In a 125 A switch pole, this part is a fixed contact and also carries the current back to a shared load terminal. Take the pole's centre in the contact plane as datum. Two sprung bridges, 7 mm wide and 2.6 mm apart when open, arrive from +x and grip the contact with 31 N. Closed, they cover x = -6.5 to 0.5 mm (1 mm further in the neutral) and reach out to y = 17 mm.

The moulded housing, split in the contact plane, ends at y = 36 mm. The terminal is an M6 stud at y = 56 mm; the part's mid-plane there lies 45 mm behind the contact plane, and a cable lug 20 mm wide is clamped on top. Poles are 30 mm apart. Four per switch make 6,000 a year.

At 6,000 a year a progressive die pays, and one piece avoids a bolted joint in the current path. I use 3.04 mm ETP copper with silver plating for the sliding faces.

The strip is 14 mm wide, so 125 / 42.6 = 2.9 A/mm², with 16 mm of air to the next strip. The tongue is bevelled 0.8 mm on both faces over 3 mm. Its edge is then 1.4 mm thick and enters the 2.6 mm between the bridges. That leaves 34 mm² there, 3.7 A/mm² over a short length. The tongue is offset from the strip, and the shoulders key it in the housing against the bridges' drag.

Outside, the strip turns back 3.5 mm clear of the housing and out again to the stud, with inside radii equal to the gauge. From the stud's axis to the bend 10.4 mm stays flat, just enough for half the lug. The stud hole is 6.6 mm.

The part in OpenSCAD (millimetres):

```openscad
// Load link. A fixed contact whose strip is cranked back to the shared load terminal.
// The origin is the pole's centre in the contact plane, and Z points to the back of the switch.

$fn = 96;
eps = 0.01;

MEDIUM = 1.52;
CHASSIS_Z = 17;
SHELL_WIDTH = 72;
SHELL_DEPTH = 24;
STACK_Z = CHASSIS_Z + MEDIUM;
REAR_DECK = STACK_Z + SHELL_DEPTH;
FRONT_DECK = STACK_Z + 3 * SHELL_DEPTH;
BLADE_GAUGE = 3.04;
BLADE_WIDTH = 14;
LOAD_Y = 56;
TONGUE_X = 1;
BEVEL = [3, 0.8, 20];
CORNER = 1.5;

edge = SHELL_WIDTH / 2;
end = LOAD_Y + BLADE_WIDTH / 2;
leg = edge + 0.5 + 1.5 * BLADE_GAUGE;
drop = FRONT_DECK - REAR_DECK - BLADE_GAUGE;

function arc(centre, r, from, to, steps = 24) =
    [for (i = [0:steps]) let (a = from + (to - from) * i / steps) centre + r * [cos(a), sin(a)]];

// The section of the sheet in Y and Z, bent toward the back and then out again.
module folded() {
    half = BLADE_GAUGE / 2;
    inner = BLADE_GAUGE;
    outer = inner + BLADE_GAUGE;
    bend = inner + half;
    low = [leg - bend, bend];
    high = [leg + bend, drop - bend];
    polygon(concat(
        [[edge - 1, -half]],
        arc(low, outer, -90, 0),
        arc(high, inner, 180, 90),
        [[end + 1, drop - half], [end + 1, drop + half]],
        arc(high, outer, 90, 180),
        arc(low, inner, 0, -90),
        [[edge - 1, half]]
    ));
}

// A terminal strip and an offset tongue; the two shoulders key it into the shell.
module blade_outline() {
    x = BLADE_WIDTH / 2;
    difference() {
        offset(r = -CORNER) offset(delta = CORNER)
            offset(r = CORNER) offset(delta = -CORNER)
                polygon([
                    [-8, 9.5], [TONGUE_X, 9.5], [TONGUE_X, 25], [x, 31], [x, end],
                    [-x, end], [-x, 33], [-11, 33], [-11, 17]
                ]);
        translate([-10, edge]) square([20, end - edge + 1]);
    }
}

// Lead-ins that spread the bridges.
module bevel_tongue() {
    top = BLADE_GAUGE / 2;
    over = 0.1;  // runs the slope on past both faces
    translate([0, BEVEL[2], 0]) rotate([90, 0, 0]) linear_extrude(BEVEL[2])
        for (side = [0, 1]) mirror([0, side])
            polygon([
                [TONGUE_X - BEVEL[0] * (1 + over), top + BEVEL[1] * over],
                [TONGUE_X + BEVEL[0] * over, top - BEVEL[1] * (1 + over)],
                [TONGUE_X + BEVEL[0] * over, top + BEVEL[1] * over]
            ]);
}

module blade() {
    difference() {
        linear_extrude(BLADE_GAUGE, center = true) blade_outline();
        bevel_tongue();
    }
}

// The plan of the cranked strip, rounded at its far end.
module crank_outline() {
    hull() {
        translate([-BLADE_WIDTH / 2, edge - eps]) square([BLADE_WIDTH, 1]);
        for (side = [-1, 1])
            translate([side * (BLADE_WIDTH / 2 - CORNER), end - CORNER]) circle(CORNER);
    }
}

module crank() {
    difference() {
        intersection() {
            rotate([90, 0, 90]) linear_extrude(BLADE_WIDTH + 2, center = true) folded();
            translate([0, 0, -BLADE_GAUGE]) linear_extrude(drop + 2 * BLADE_GAUGE) crank_outline();
        }
        translate([0, LOAD_Y, drop - 2]) cylinder(d = 6.6, h = 4);
    }
}

union() {
    blade();
    crank();
}
```
